- Parks the exchangeable hob head of a large gear cutting machine. The head weighs about 2.9 t, with its centre of mass some 0.3 m in front of its flange (both estimates).
- Datum: x forward from the flange's seat, y to the left from the bed's middle, z up from the bed's flat top.
- Bed: ends at x = -130; M30 threads at x = 190 and 490, y = ±480.
- Head: axis at y = -130, z = 650. Flange 1,080 across, cut off 380 below the axis; spigot 300 x 15. Six M30 screws on an 880 circle, 22.5, 45 and 135 degrees to each side of the top, reach 50 past the seat.
- Forward of its flange the head hangs down to z = 362.
- A way cover ends at x = 640, on two M8 screws at y = ±400, z = 294.
- Above z = 425, stay within 75 behind the seat; windows are glazed there.
- Six a year.

The head must hang by its own flange, so the stand is an upright plate on a foot. Six a year don't pay for a wooden pattern: it is cast in grey iron round a foam pattern, milled and painted.

The foot reaches 640 forward under the head. The weight then comes down at x = 300, between the bolt rows at 190 and 490, and doesn't try to lift either.

The upright is 70 thick. The screws enter it by 50 and their holes end 13 short of its back, which stays inside the 75 allowed. Bending under the flange is 28 kN x 0.33 m / 743 cm³ = 12 MPa, low for GJL-300.

Two 40 mm ribs tie upright and foot. They rise to z = 255, 15 below the flange's flat. A 30 mm front wall takes the way cover's screws and ends at z = 315, under the head. The foot is 60 thick, with a 480 x 580 opening.

The part in OpenSCAD (millimetres):

```openscad
// Head stand, drawn at its place in the machine: the flange's seat is at x = 2440 and the bed's flat top at z = 950.
// x runs backward and y to the right, both against the brief's datum.

$fn = 192;

eps = 0.1;

PITCH = [[8, 1.25], [30, 3.5]];
CLEAR = [[30, 33]];  // ISO 273
WAY_Z = 950;
CAST_RIB = 30;
TAIL_X = [1040, 2570];
TAIL_COVER = [1210, 1800, 655, 1000, 1220];  // box: from, to, half width, bottom, top
STAND_X = [TAIL_COVER[1], 2440, 2510];  // the parked head's stand: front, seat, and its back, which leaves room to glaze the windows
FLANGE_T = 60;
FLANGE_SPIGOT = 300;
FLANGE_CIRCLE = 880;
FLANGE_FLAT = -380;  // the flanges are cut off below, to pass over the work
PARKED_Y = 130;
PARKED_Z = 1600;
SIDES = [-1, 1];
HOB_HEAD_BOLTS = [22.5, 45, 135];  // angles from the top, to either side

front = STAND_X[0];
seat = STAND_X[1];
back = STAND_X[2];
deck = WAY_Z + 60;

module oblong(us, vs, radius) {
    translate([us[0], vs[0]])
        offset(r = radius) offset(delta = -radius)
            square([us[1] - us[0], vs[1] - vs[0]]);
}

module block(xs, ys, zs) {
    translate([xs[0], ys[0], zs[0]])
        cube([xs[1] - xs[0], ys[1] - ys[0], zs[1] - zs[0]]);
}

// Clearance hole down from the face under a screw's head.
module clear_hole(d, grip) {
    translate([0, 0, -grip - eps])
        cylinder(d = lookup(d, CLEAR), h = grip + 2 * eps);
}

// Thread for a screw of that length, cut two pitches past its tip.
module tapped_hole(d, length) {
    depth = length + 2 * lookup(d, PITCH);
    translate([0, 0, -depth])
        cylinder(d = d, h = depth);
}

module base() {
    difference() {
        translate([0, 0, WAY_Z])
            linear_extrude(deck - WAY_Z)
                oblong([front, TAIL_X[1]], [-560, 560], 20);
        translate([0, 0, WAY_Z - eps])
            linear_extrude(deck - WAY_Z + 2 * eps)
                oblong([front + 80, seat - 80], [-290, 290], 60);
    }
}

module upright() {
    low = -390;
    high = PARKED_Y + 390;
    top = PARKED_Z + 480;
    radius = 150;
    translate([seat, 0, 0])
        rotate([90, 0, 90])
            linear_extrude(back - seat)
                hull() {
                    translate([low, deck])
                        square([high - low, top - radius - deck]);
                    for (y = [low + radius, high - radius])
                        translate([y, top - radius])
                            circle(radius);
                }
}

module side_rib() {
    rotate([90, 0, 0])
        linear_extrude(40, center = true)
            polygon([
                [front, deck],
                [seat, deck],
                [seat, PARKED_Z + FLANGE_FLAT - 15],
                [front, deck + 120]
            ]);
}

difference() {
    union() {
        base();
        upright();
        block([front, front + CAST_RIB], [-460, 460], [deck, TAIL_COVER[4] + 45]);
        for (s = SIDES)
            translate([0, s * 370, 0])
                side_rib();
    }

    // head's spigot
    translate([seat - eps, PARKED_Y, PARKED_Z])
        rotate([0, 90, 0])
            cylinder(d = FLANGE_SPIGOT, h = back - seat + 2 * eps);

    // head's bolts
    for (s = SIDES, angle = HOB_HEAD_BOLTS)
        translate([
            seat - FLANGE_T / 2,
            PARKED_Y + s * FLANGE_CIRCLE / 2 * sin(angle),
            PARKED_Z + FLANGE_CIRCLE / 2 * cos(angle)
        ])
            rotate([0, -90, 0])
                tapped_hole(30, 80);

    // stand's bolts
    for (x = [1950, 2250], s = SIDES)
        translate([x, s * 480, deck])
            clear_hole(30, deck - WAY_Z);

    // tail cover's screws
    for (s = SIDES)
        translate([TAIL_COVER[1] - 3, s * 400, TAIL_COVER[4] + 24])
            rotate([0, -90, 0])
                tapped_hole(8, 16);
}
```
